A 1/10 scale radio-controlled truck has a flat chassis plate that sags when the truck lands. This part ties the tops of the units on that plate together, 48 mm above it.

- It rests on eight flat seats at one height, each with a hole for an M3 screw. With x from the front axle and y from the centre line: (18.5, ±6), (52, ±26), (198.7, ±6) and (351.5, ±6) mm.
- On landing it is pressed lengthwise with 310 N.
- Drive shafts turn beneath it, so nothing may hang below the seats.
- It must stay between x = 14 and x = 360. It may reach 35 mm to either side near x = 52, and 20 mm behind x = 75.
- Screw heads are 5.7 mm across and tightened from above.
- Sand, mud and water reach it.
- 5,000 a year.

The deck is a long strut, so buckling decides its shape, not strength. The longest free span is 351.5 − 198.7 = 153 mm. I mould it in glass-filled nylon, with a stiffness of about 5,000 MPa when moist.

A bare 3 mm strip, 22 mm wide with 10 mm windows, would buckle at about 56 N. Two ribs 2 mm wide, standing 4 mm above the strip near its edges, raise that to about 370 N, above the 310 N required. They stand on top, so the underside stays flat on its seats.

The strip widens to 62 mm only round x = 52, to reach the two outer seats. Six windows between the seats save material. The holes are 3.2 mm, with 6.2 mm of room above each for the screw's head, which trims the ribs slightly at the middle pair. Everything draws upward, so a plain two-part mould makes it.

The part in CadQuery (millimetres):

```python
"""Top deck."""

import cadquery as cq

WHEELBASE = 370
DECK_T = 3
DRAFT = 1
CLEAR = 3.2
CENTRE_X = WHEELBASE / 2
MOUNT_FACE, MOUNT_T = 10.7, 6
MOUNT_TOPS = (-6, 6)
BOX_BOSS = (18.5, 6)
POST_X = 52
POST_Y = 26
SIDES = (-1, 1)

MOUNT_X = CENTRE_X + MOUNT_FACE + MOUNT_T / 2
DECK_SCREWS = [(x, s * BOX_BOSS[1]) for x in (BOX_BOSS[0], WHEELBASE - BOX_BOSS[0]) for s in SIDES]
DECK_BOLTS = [(POST_X, s * POST_Y) for s in SIDES] + [(MOUNT_X, y) for y in MOUNT_TOPS]

half = [(15, 11), (28, 11), (46, 31), (58, 31), (72, 11), (WHEELBASE - 15, 11)]
corners = [(x, -y) for x, y in half] + half[::-1]
outline = cq.Sketch().polygon(corners + corners[:1]).vertices().fillet(3)

deck = cq.Workplane("XY").placeSketch(outline).extrude(DECK_T, taper=DRAFT)

ribs = (
    cq.Workplane("XY", origin=(0, 0, 1))
    .pushPoints([(CENTRE_X, s * 9.7) for s in SIDES])
    .slot2D(WHEELBASE - 2 * 28 + 2, 2)
    .extrude(DECK_T + 3, taper=DRAFT)
)

windows = (
    cq.Workplane("XY")
    .pushPoints([(x, 0) for x in (95, 135, 170, 230, 270, 310)])
    .slot2D(16 + 10, 10)
    .extrude(DECK_T, taper=-DRAFT)
)

holes = cq.Workplane("XY").pushPoints(DECK_SCREWS + DECK_BOLTS).circle(CLEAR / 2).extrude(DECK_T)
head_room = (
    cq.Workplane("XY", origin=(0, 0, DECK_T))
    .pushPoints(DECK_SCREWS + DECK_BOLTS)
    .circle(6.2 / 2)
    .extrude(10 - DECK_T)
)

result = deck.union(ribs).cut(windows).cut(holes).cut(head_room)
```
